Site cables are bolted to live terminals in the rear of a switchgear column, and a fitter works there while other circuits stay live. We want a cover that he pushes on by hand over each set of three terminals.

Distances run back from the back wall's front face. Three square plastic towers stand in a row at 45 pitch. Each is 40.4 across at 18 and tapers to 39.4 at its end, at 46. From each comes a copper bar, 25 wide along the row and 6 thick, which ends at 125. M10 bolts cross its flat at 82.5 and 112.5.

Cores are anything up to 120 mm², known only on site. Keep within 36 of the row's plane on either side, where a control cable passes, and 220 from the wall. A 12 mm finger must not get in. The terminals run warm, with up to 250 A at 35 °C ambient. Yearly need: 6,000.

The cover has to grip without fasteners, stand warm terminals and be cut to fit on site. That points to moulded silicone.

Three pockets, 39.8 square at the mouth, stretch over the towers by 0.6 there and lap them by 28. The walls are 2.6 thick, and 5.2 stands between neighbouring phases.

To take the bolts and the lugs for 120 mm², each pocket bulges to 55.8 across the row, over a width of 27.8. This leaves a gap of 7.7 beside the tower at the mouth, too narrow for the finger.

The boot ends 193 behind the wall, which gives the lugs' barrels 66 beyond the copper. Each closed end is 2 thick with a 6 mm hole, from which the fitter cuts it open to suit his cable. Pockets and skin taper by 0.6 degrees, so the long cores draw out.

The part in FreeCAD (millimetres):

```python
"""Terminal boot. It is stretched over the outgoing block's three towers and shuts in the lugs; the fitter opens its ends to the size of the cables."""

import math

import FreeCAD as App
import Part
from FreeCAD import Vector

POLE = 45
POLES = (-POLE, 0, POLE)
BOOT_Z, BOOT_L, BOOT_WALL, BOOT_BULGE = -18, 175, 2.6, (33, 61)  # the outgoing terminals' boot, from the back wall; its bulges take bolts and lugs for 120 mm2


def oblong(w, h, r, x, z):
    """A rounded rectangle's wire, centred on (x, 0) at height z."""
    u, v = w / 2 - r, h / 2 - r
    centres = [(u, v), (-u, v), (-u, -v), (u, -v)]
    arcs = [
        Part.makeCircle(r, Vector(x + cx, cy, z), Vector(0, 0, 1), 90 * i, 90 * (i + 1))
        for i, (cx, cy) in enumerate(centres)
    ]
    edges = []
    for i, arc in enumerate(arcs):
        following = arcs[(i + 1) % 4]
        edges += [arc, Part.makeLine(arc.Vertexes[-1].Point, following.Vertexes[0].Point)]
    return Part.Wire(edges)


def prism(w, h, r, x, start, end, draft):
    """Extrudes a rounded rectangle from one z to another; with draft it narrows on the way."""
    d = abs(end - start) * math.tan(math.radians(draft))
    return Part.makeLoft(
        [oblong(w, h, r, x, start), oblong(w - 2 * d, h - 2 * d, r - d, x, end)], True, True
    )


def boot_pockets(inset, end):
    """The boot's three pockets, each a square with a bulge across it, so far inside its skin."""
    pockets = []
    for x in POLES:
        square = prism(POLE - 2 * inset, POLE - 2 * inset, 3.5, x, BOOT_Z, end, 0.6)
        bulge = prism(*(size - 2 * inset for size in BOOT_BULGE), 3.5, x, BOOT_Z, end, 0.6)
        pockets.append(square.fuse(bulge).removeSplitter())
    return pockets


end = BOOT_Z - BOOT_L
boot = prism(3 * POLE, POLE, 5, 0, BOOT_Z, end, 0.6)
boot = boot.fuse([prism(*BOOT_BULGE, 6, x, BOOT_Z, end, 0.6) for x in POLES]).removeSplitter()
for pocket in boot_pockets(BOOT_WALL, end + 2):
    boot = boot.cut(pocket)
for x in POLES:
    boot = boot.cut(Part.makeCylinder(6 / 2, 2, Vector(x, 0, end)))

result = boot.removeSplitter()
Part.show(result)
```
